Motor cables run along an open duct in the side of a robot's upper arm. The duct has to be closed, yet opened quickly when a cable is changed.

Datum: the lower joint's axis on the arm's outer face. The upper joint's axis is 135 mm above it.

- The duct's rim is flat and 7 mm wide. Its outer edge is round about both axes, radius 31, and draws in smoothly to 46 mm wide halfway.
- M3 threads, 7 mm deep, lie in the rim 27.5 mm to each side of both axes.
- The duct is 10 mm deep, and nothing presses on its cover from inside.
- The arm swings at up to 150°/s, so weight matters and no edge may stand out.
- One per arm, 20 a year.

No load comes from the cables, so a flat lid will do. It is 2 mm sheet of 6061-T6, cut by laser, tumbled to take off the sharp edge, and anodised. It weighs about 54 g.

The outline follows the rim's outer edge exactly: two rounds of 31 mm joined by hollow arcs of 258 mm that meet them without a corner. The lid then rests on the rim all the way round and nothing overhangs.

Four Ø3.4 holes match the threads. M3 x 8 screws leave 6 mm in the 7 mm deep threads, so they clamp before they reach the bottom. There is no locating edge: the holes place the lid well enough, and it lifts straight off.

The model, in FreeCAD:

```python
"""Upper arm cover."""

import math
import FreeCAD as App
import Part
from FreeCAD import Vector

UPPER_ARM = 135
CHEEK_RIM = 7
CHEEK_WAIST = 23
LID_T = 2
CLEAR = {2: 2.2, 3: 3.4, 4: 4.5, 5: 5.5, 6: 6.6, 8: 9}

LARGE_OD = 62  # axes 1 to 3
LID_SCREWS = [(s * (LARGE_OD - CHEEK_RIM) / 2, z) for s in (-1, 1) for z in (0, UPPER_ARM)]
Y = Vector(0, 1, 0)


def holes(shape, y, spots, diameter, depth):
    """Flat-ended holes from y toward +y, at spots (x, z)."""
    return shape.cut([Part.makeCylinder(diameter / 2, depth, Vector(x, y, z), Y) for x, z in spots])


def cheek_outline(y):
    """The upper arm seen from the side: round at both axes, with a waist between."""
    r, half = LARGE_OD / 2, UPPER_ARM / 2
    dip = r - CHEEK_WAIST
    sweep = (half**2 + dip**2) / (2 * dip) - r
    lean = math.asin(half / (sweep + r))
    u, v = r * math.cos(lean), r * math.sin(lean)
    arcs = [
        ((-u, v), (0, -r), (u, v)),
        ((u, v), (CHEEK_WAIST, half), (u, UPPER_ARM - v)),
        ((u, UPPER_ARM - v), (0, UPPER_ARM + r), (-u, UPPER_ARM - v)),
        ((-u, UPPER_ARM - v), (-CHEEK_WAIST, half), (-u, v)),
    ]
    edges = [Part.Arc(*[Vector(x, y, z) for x, z in points]).toShape() for points in arcs]
    return Part.Face(Part.Wire(edges))


lid = cheek_outline(LID_T).extrude(Y * -LID_T)
lid = holes(lid, -1, LID_SCREWS, CLEAR[3], LID_T + 2)

result = lid
Part.show(result)
```
